- Passes a fingertip's push to the power switch inside a flying toy.
- Datum: top of the switch's plunger at rest, z = 0. The plunger is 1.5 mm wide, needs 0.15 mm of travel at about 2 N, and springs back.
- Guide in the lid above: round bore of 2.65 mm, from z = 1.2 to 4.8. The button goes in from below and must not come out at the top.
- The guard passes over it, lowest at z = 8.1, and must never touch it, even with the button lifted against the lid.
- A 15 mm fingertip in the guard's opening can push the button's top down to between z = 6.8 and 7.3, depending on the core's end float, before its flesh gives.
- 200,000 a year.

Height decides this part. The top stands at 7.6 mm. Lifted by its 0.2 mm of float it reaches 7.8 mm and still clears the guard by 0.3 mm. A finger pushes it by 0.8 mm at best and 0.3 mm at worst before the flesh gives. The switch needs 0.15 mm, so the worst case has little to spare and should be tried with real hands.

A flange, 3.8 mm wide and 1 mm thick, rests on the plunger and can't pass the 2.65 mm bore. The stem is 2.4 mm at the flange and tapers by 0.8° a side, which is also its draft. A 0.6 mm radius rounds the top for the finger.

It is moulded in ABS between two plates that part under the flange, with the gate on the flange's rim, away from the sliding stem.

CAD program (build123d, mm):

```python
"""Button. A stem on a flange, which keeps it in the lid; the flange's underside is at 0. board_z and button_top are heights above the toy's centre."""

import math
from build123d import *

least_draft = 0.8
board_t = 0.8
board_z = 35.2
board_top = board_z + board_t
switch_size = (3, 2.5, 1.2)
plunger_h = 0.4
button_d, button_top, button_flange = 2.4, 45.2, (3.8, 1)  # a fingertip in the guard's opening pushes it past the switching point
button_z = board_top + switch_size[2] + plunger_h  # it lies on the switch, whose spring brings it back
ON_FLOOR = (Align.CENTER, Align.CENTER, Align.MIN)


def lean(height, angle=least_draft):
    """How far a drafted wall of that height leans."""
    return height * math.tan(math.radians(angle))


def turned(*points):
    """A body of revolution about Z, from the corners (radius, height) of its section."""
    with BuildPart() as body:
        with BuildSketch(Plane.XZ):
            Polygon(*points, align=None)
        revolve(axis=Axis.Z)
    return body.part


def pin(d, z0, z1, taper=0.0, mouth=0.0):
    """A round pin or hole from z0 to z1. It widens by the angle taper, and has a lead-in at z0."""
    way = math.copysign(1, z1 - z0)
    start = [(d / 2 + mouth, z0), (d / 2, z0 + way * mouth)] if mouth else [(d / 2, z0)]
    return turned((0, z0), *start, (d / 2 + lean(abs(z1 - z0), taper), z1), (0, z1))


with BuildPart() as button:
    Cylinder(button_flange[0] / 2, button_flange[1], align=ON_FLOOR)
    add(pin(button_d, button_flange[1], button_top - button_z, -least_draft))
    fillet(button.edges().filter_by(GeomType.CIRCLE).sort_by(Axis.Z)[-1], 0.6)

result = button.part
```
